- The floor between a robot's wheeled base and its upper frame. 300 a year.
- Datum: the axis; x left, y back, mm.
- Below: 16 mm posts, M8, at (±115, ±100) and (±140, 5); M5 spring seats at (±62, 5), pushing up 170 N each.
- Above: 30 mm uprights, M8, at (±150, ±80), each with an 8 mm dowel at (±150, ±94).
- Units, M4: (±82, −148.5/−75.5), (−260/−184, −102/52), (206, ±57), (−200, 78/182), (±84, −23/133).
- Battery runners, 3.5 mm screws from below: (±40, −25/90/260).
- Lidar, 76 mm, through (0, −228); M4 at (±50, −228).
- Nut, 20 mm pilot, (−114, 18); M4 14.5 before and behind.
- Drop sensors at ±22° and ±150° from front: M4 at radius 223, ±11 across; beams 24 wide from radius 254.
- Skirt brackets: M4, radius 300, 135° and 225°.
- Leads: 44 mm bushes, (±118, −44).
- Skirt inside: radius 325.
- Load: 300 N from above, and 50 N level, 913 up.

Nearly everything in the robot's lower half is fixed here, so one flat plate with all its holes cut in one setting saves brackets and adjustment. I use 4 mm aluminium 6061-T6, laser cut to a radius of 321 mm, which stays 4 mm inside the skirt. It is thick enough for M4 threads, so the small units need no nuts.

The level push gives 50 × 913 / 160 = 285 N on a pair of uprights, and the weight 75 N on each, so 218 N in all on one. Each upright stands only 40 mm from a post. On a strip 40 mm wide, less the 9 mm screw hole, that bends the plate with 105 MPa, well under this alloy's yield of 240 MPa.

M8 screws pass 9 mm holes, and four reamed 7.98 mm holes hold the dowels that stop the uprights from turning. The drop sensors' slots run out through the rim, so nothing cuts their beams. A 50 × 130 mm opening under the battery lets air through.

The part in FreeCAD (millimetres):

```python
"""Deck."""

import math
import FreeCAD as App
import Part
from FreeCAD import Vector

UP = Vector(0, 0, 1)
CLEAR = {3: 3.4, 4: 4.5, 5: 5.5, 6: 6.6, 8: 9}  # clearance holes, by thread


def sin(a):
    return math.sin(math.radians(a))


def cos(a):
    return math.cos(math.radians(a))


def grid(x, y, centre=(0, 0)):
    return [(centre[0] + i * x, centre[1] + j * y) for i in (1, -1) for j in (1, -1)]


def pair(x, y=0):
    return [(x, y), (-x, y)]


def around(r, angles):
    """Places on a circle, by their angles from the front."""
    return [(r * sin(a), -r * cos(a)) for a in angles]


def facing(x, y, turn=0):
    """A seat on the deck, turned about the vertical."""
    return App.Placement(Vector(x, y, 0), App.Rotation(UP, turn))


AXLE_Y = 5
DOWEL_TIGHT = 7.98
SPRINGS = pair(62, AXLE_Y)
STOP_POSTS = pair(140, AXLE_Y)
TOW_AT = (-114, 18)
TOW_BOSS = 20
TOW_HOLES = [(0, 14.5), (0, -14.5)]
POSTS = grid(115, 100)
DECK_R, DECK_T = 321, 4
LIDAR_Y = -228
LIDAR_D = 76
LIDAR_SCREWS = pair(50)
BATTERY_Y = 55
RUNNER_X = 40
RUNNER_Y = -40
RUNNER_HOLES = [(0, y) for y in (15, 130, 300)]
BATTERY_AIR_WAY = (50, 130, 12)
CASE_HOLES = grid(84, 78)
DRIVER, NAVIGATOR, CONVERTER, NETWORK = (150, 97, 31), (140, 100, 42), (100, 64, 32), (90, 56, 24)
DRIVER_SEAT = facing(0, -112)
NAVIGATOR_SEAT = facing(-222, -25, 90)
CONVERTER_SEAT = facing(206, 0, 90)
NETWORK_SEAT = facing(-200, 130, 90)
DROP_ANGLES = (22, -22, 150, -150)
DROP_R = 238
DROP_HOLES = [(-15, 11), (-15, -11)]
DROP_NOTCH = (16, 24)
DROP_SEATS = [facing(*around(DROP_R, [a])[0], a - 90) for a in DROP_ANGLES]
DECK_WAYS = pair(118, -44)
WAY_D = 44
HEM_ANGLES = (135, 225)
HEM_FOOT_R = 300
LOWER_X = 150
LOWER_Y = 80
KEY_R = 14
LOWER_UPRIGHTS = grid(LOWER_X, LOWER_Y)
LOWER_KEYS = grid(LOWER_X, LOWER_Y + KEY_R)


def ear_holes(size):
    """The holes in the ears of a boxed unit: two for a narrow one, four for a wide one."""
    return grid(size[0] / 2 + 7, size[1] / 2 - 12) if size[1] > 80 else pair(size[0] / 2 + 7)


def moved(places, by):
    return [(x + by[0], y + by[1]) for x, y in places]


def in_plan(seat, places):
    """Places on a seat, in the robot's x and y."""
    points = [seat.multVec(Vector(x, y, 0)) for x, y in places]
    return [(p.x, p.y) for p in points]


def drill(d, places):
    """Cutters for holes through the deck."""
    return [Part.makeCylinder(d / 2, DECK_T + 2, Vector(x, y, -1)) for x, y in places]


def air_way():
    """The cutter for the battery's air way."""
    width, length, radius = BATTERY_AIR_WAY
    middle = BATTERY_Y + length / 4
    box = Part.makeBox(width, length, DECK_T + 2, Vector(-width / 2, middle - length / 2, -1))
    upright = [e for e in box.Edges if abs(e.BoundBox.ZLength - (DECK_T + 2)) < 0.01]
    return box.makeFillet(radius, upright)


def drop_notch(angle):
    """The cutter for a notch with a round inner end, open at the rim."""
    r = DROP_NOTCH[1] / 2
    inner = DROP_R + DROP_NOTCH[0]
    outer = inner + 100
    a, b = Vector(inner + r, r, -1), Vector(inner + r, -r, -1)
    c, d = Vector(outer, -r, -1), Vector(outer, r, -1)
    wire = Part.Wire([
        Part.Arc(a, Vector(inner, 0, -1), b).toShape(),
        Part.LineSegment(b, c).toShape(),
        Part.LineSegment(c, d).toShape(),
        Part.LineSegment(d, a).toShape(),
    ])
    notch = Part.Face(wire).extrude(Vector(0, 0, DECK_T + 2))
    return notch.rotated(Vector(0, 0, 0), UP, angle - 90)


DECK_UNITS = [at for seat, size in ((DRIVER_SEAT, DRIVER), (NAVIGATOR_SEAT, NAVIGATOR), (CONVERTER_SEAT, CONVERTER), (NETWORK_SEAT, NETWORK)) for at in in_plan(seat, ear_holes(size))]
DROP_SCREWS = [at for seat in DROP_SEATS for at in in_plan(seat, DROP_HOLES)]
RUNNERS, CASE_SCREWS = pair(RUNNER_X, RUNNER_Y), moved(CASE_HOLES, (0, BATTERY_Y))
RUNNER_SCREWS = [hole for at in RUNNERS for hole in moved(RUNNER_HOLES, at)]

deck = Part.makeCylinder(DECK_R, DECK_T)
deck = deck.cut(air_way())
for angle in DROP_ANGLES:  # for the drop sensors' beams
    deck = deck.cut(drop_notch(angle))

holes = drill(WAY_D, DECK_WAYS)
holes += drill(LIDAR_D + 1, [(0, LIDAR_Y)])
holes += drill(TOW_BOSS + 0.3, [TOW_AT])
holes += drill(CLEAR[8], [*POSTS, *STOP_POSTS, *LOWER_UPRIGHTS])
holes += drill(DOWEL_TIGHT, LOWER_KEYS)
holes += drill(4.2, RUNNER_SCREWS)
holes += drill(5, SPRINGS)
holes += drill(4, [*DECK_UNITS, *DROP_SCREWS, *CASE_SCREWS, *moved(TOW_HOLES, TOW_AT), *moved(LIDAR_SCREWS, (0, LIDAR_Y)), *around(HEM_FOOT_R, HEM_ANGLES)])
deck = deck.cut(holes).removeSplitter()

result = deck
Part.show(result)
```
